Four hundred pumps a year each need a screw that draws a syringe pusher along with up to 220 N, in steps of at most 0.52 µm at 3500 steps a turn, exposed to solvent and 70% ethanol. From the pusher-side face of its fixed ball bearing (6 × 22 × 7 mm), a 12 mm long half nut works between 12.5 and 146.5 mm away, and a second bearing, 5 mm in bore and width, starts at 155.5 mm and must let the screw float; on the drive side, a pulley of 5 mm bore and 8 mm width is centred at 14.2 mm, and a 6 mm belt must slip between the screw's end and a wall at 24.5 mm. The half nut, in a pusher with a 9 mm screw hole, meshes from below under 13 N of spring force and pulls the screw away from the drive side.

A lead of 1.25 mm gives 1.25 / 3500 = 0.357 µm a step. The thread is 8 mm across, clear of the pusher's 9 mm hole.

A sloping loaded flank would push the half nut out of mesh, so this flank is square: one degree of error gives 220 × tan 1° = 3.8 N against the spring's 13 N. The back flank slopes at 30 degrees and leads the nut in.

Stainless 303 stands the spills and turns well. The thread ends in a 6.3 mm run-out, below its 6.5 mm root, which leaves a full 8 mm shoulder for the bearing. An M6 × 0.75 thread starts 0.5 mm inside the bearing's width, so a thin nut clamps the inner ring without play. The thrust passes through the 5 mm undercut there: 220 / 19.6 = 11 N/mm², besides the nut's clamping.

At the far end the shoulder stops 1 mm short of the bearing, for float. The drive end has a flat for the pulley's set screw and stops at 18.2 mm, leaving the belt 6.3 mm.

The part in CadQuery (millimetres):

```python
"""Lead screw."""

from math import radians, tan
import cadquery as cq

PLATE_X = -91
PLATE_T = 12
BLOCK_X, BLOCK_T = 82, 30
FACE_X = BLOCK_X - BLOCK_T / 2
SCREW_D, LEAD, JOURNAL_D = 8, 1.25, 5
THREAD_H, THREAD_ROOT, BACK_FLANK = 0.75, 0.5, 30  # buttress: its square flank can't push the half nut away
LAND_L, RUN_OUT_L, RUN_OUT_D = 2.5, 3, 6.3  # the thread ends short of a full shoulder
FIXED_BORE = 6
END_W = 5
FLOAT_GAP = 1
CAP_T = 3
CAP_SINK = 0.5
SHOULDER_X = FACE_X + CAP_SINK + CAP_T
THREAD_L = SHOULDER_X - (PLATE_X + PLATE_T / 2) - FLOAT_GAP
JOURNAL_L, UNDERCUT_W, STUD_END, PULLEY_W, FLAT_R, FLAT_L = 5, 1.5, 10.2, 8, 2, 5  # the screw's drive end
TIP_L, FLAT_Z = STUD_END + PULLEY_W, STUD_END + PULLEY_W / 2


def turned(*points):
    """A solid of revolution about z from (radius, z) corners."""
    return cq.Workplane("XZ").polyline(points).close().revolve(360, (0, 0, 0), (0, 1, 0))


def thread_groove(root, mouth):
    """One turn of the buttress groove between two radii, with its square flank at z = 0."""
    back = THREAD_ROOT + (mouth - root) * tan(radians(BACK_FLANK))
    corners = [(root, 0), (mouth, 0), (mouth, back), (root, THREAD_ROOT)]
    helices = [cq.Wire.makeHelix(LEAD, LEAD, x, cq.Vector(0, 0, z)).Edges()[0] for x, z in corners]
    sides = [cq.Face.makeRuledSurface(a, b) for a, b in zip(helices, helices[1:] + helices[:1])]
    ends = [
        cq.Face.makeFromWires(cq.Wire.makePolygon([cq.Vector(x, 0, z + dz) for x, z in corners], close=True))
        for dz in (0, LEAD)
    ]
    return cq.Solid.makeSolid(cq.Shell.makeShell(sides + ends))


r, j, b, neck = SCREW_D / 2, JOURNAL_D / 2, FIXED_BORE / 2, RUN_OUT_D / 2
end, run_out, stud = -THREAD_L - FLOAT_GAP - END_W, -LAND_L - RUN_OUT_L, JOURNAL_L + UNDERCUT_W
screw = turned((0, end), (j - 0.5, end), (j, end + 0.5), (j, -THREAD_L), (r - 0.7, -THREAD_L), (r, 0.7 - THREAD_L),
               (r, run_out), (neck, run_out), (neck, -LAND_L), (r, -LAND_L), (r, 0), (b, 0), (b, JOURNAL_L), (j, JOURNAL_L),
               (j, stud), (b, stud), (b, STUD_END - 0.5), (j, STUD_END), (j, TIP_L - 0.5), (j - 0.5, TIP_L), (0, TIP_L))
screw = screw.cut(cq.Workplane("XY").box(JOURNAL_D, JOURNAL_D, FLAT_L).translate((FLAT_R + j, 0, FLAT_Z)))

groove = thread_groove(r - THREAD_H, r + 0.05)
turns = [groove.moved(cq.Location((0, 0, -LEAD * i)))
         for i in range(round(THREAD_L / LEAD) + 2) if -LEAD * i < run_out]

result = cq.Workplane(obj=screw.val().cut(*turns)).clean()
```
